Two 11.5 kg batteries slide into a farm cart from opposite ends, and this part stops both in the middle of the steel floor; 200 are needed a year. Measured from the floor's centre, the batteries' end faces come to rest 45 mm to either side, and each meets two foam pads, 40 x 40 x 12 mm, centred 60 mm left and right and 34 mm above the floor, which should be squeezed to 8 mm. The floor has two 6 mm locating holes on the centreline, 60 mm left and right, and hard braking pushes a battery against its pads with about 110 N, in a bay open to dust and spray.

One part has to give two upright faces, each 8 mm short of its battery, so the faces stand 37 mm from the centre. A channel folded from 4 mm S355 does this in one piece and welds straight to the steel floor; two separate angles would each need locating.

The walls are 60 mm high, 6 mm above the pads' top edges, and the pads' lower edges lie above the bends, on flat steel. At 200 mm long, the channel reaches 20 mm past the pads at each end.

The load is small: 110 N at 34 mm gives 3.7 N m, which is about 7 MPa in a wall 200 mm wide and 4 mm thick. Two 6 mm holes in the base match those in the floor, so pins hold the channel in place while it is tacked. Laser cutting and two folds need no tool of its own.

The part in build123d (millimetres):

```python
"""Battery stop."""

from build123d import *

T = 4
STOP_Y = 37
STOP_X = 100
STOP_H = 60
PAD_X = 60
STOP_HOLES = [(-PAD_X, 0), (PAD_X, 0)]  # pins hold the stop to the floor while it is tacked
X, Y, Z = Vector(1, 0, 0), Vector(0, 1, 0), Vector(0, 0, 1)
ZERO = Vector(0, 0, 0)
UP = (Align.CENTER, Align.CENTER, Align.MIN)
CUT = Mode.SUBTRACT


def front(y, origin=ZERO):
    """A sketch in x and z, which is extruded toward -y."""
    return Plane(Y * y - origin, x_dir=X, z_dir=-Y)


def level(z, origin=ZERO):
    """A sketch in x and y, which is extruded upward."""
    return Plane(Z * z - origin)


def outline(*corners, mode=Mode.ADD):
    """A polygon in the open sketch; a corner's third number is its radius."""
    face = Face(Wire.make_polygon([corner[:2] for corner in corners]))
    for corner in corners:
        if len(corner) == 3:
            face = face.fillet_2d(corner[2], [face.vertices().sort_by_distance((*corner[:2], 0))[0]])
    add(face, mode=mode)


def both_sides(*half):
    """Half an outline, followed by its mirror image."""
    return [*half, *[(-corner[0], *corner[1:]) for corner in half[::-1] if corner[0]]]


def bend(start, end, leg_a, leg_b, t, origin=ZERO):
    """A square bend along an outer corner, with an inside radius of one thickness; its legs begin 2 t from the corner."""
    with BuildSketch(Plane(Vector(start) + (leg_a + leg_b) * 2 * t - origin, x_dir=-leg_a, z_dir=leg_a.cross(leg_b))) as corner:
        Circle(2 * t)
        Circle(t, mode=CUT)
        Rectangle(2 * t, 2 * t, align=Align.MIN, mode=Mode.INTERSECT)
    run = Vector(end) - Vector(start)
    extrude(corner.sketch, run.length, dir=run.normalized())


def rod(plane, points, d, length, mode=Mode.ADD):
    """Round bosses on a plane, or round holes into it."""
    with BuildSketch(plane) as circles:
        with Locations(*points):
            Circle(d / 2)
    extrude(circles.sketch, length, mode=mode)


with BuildPart() as stop:
    Box(2 * STOP_X, 2 * (STOP_Y - 2 * T), T, align=UP)
    rod(level(0), STOP_HOLES, 6, T, CUT)
    for way in (-1, 1):
        bend((-STOP_X, way * STOP_Y, 0), (STOP_X, way * STOP_Y, 0), Y * -way, Z, T)
        with BuildSketch(front(way * STOP_Y)):
            outline(*both_sides((STOP_X, 2 * T), (STOP_X, STOP_H, 10)))
        extrude(amount=way * T)

result = stop.part
```
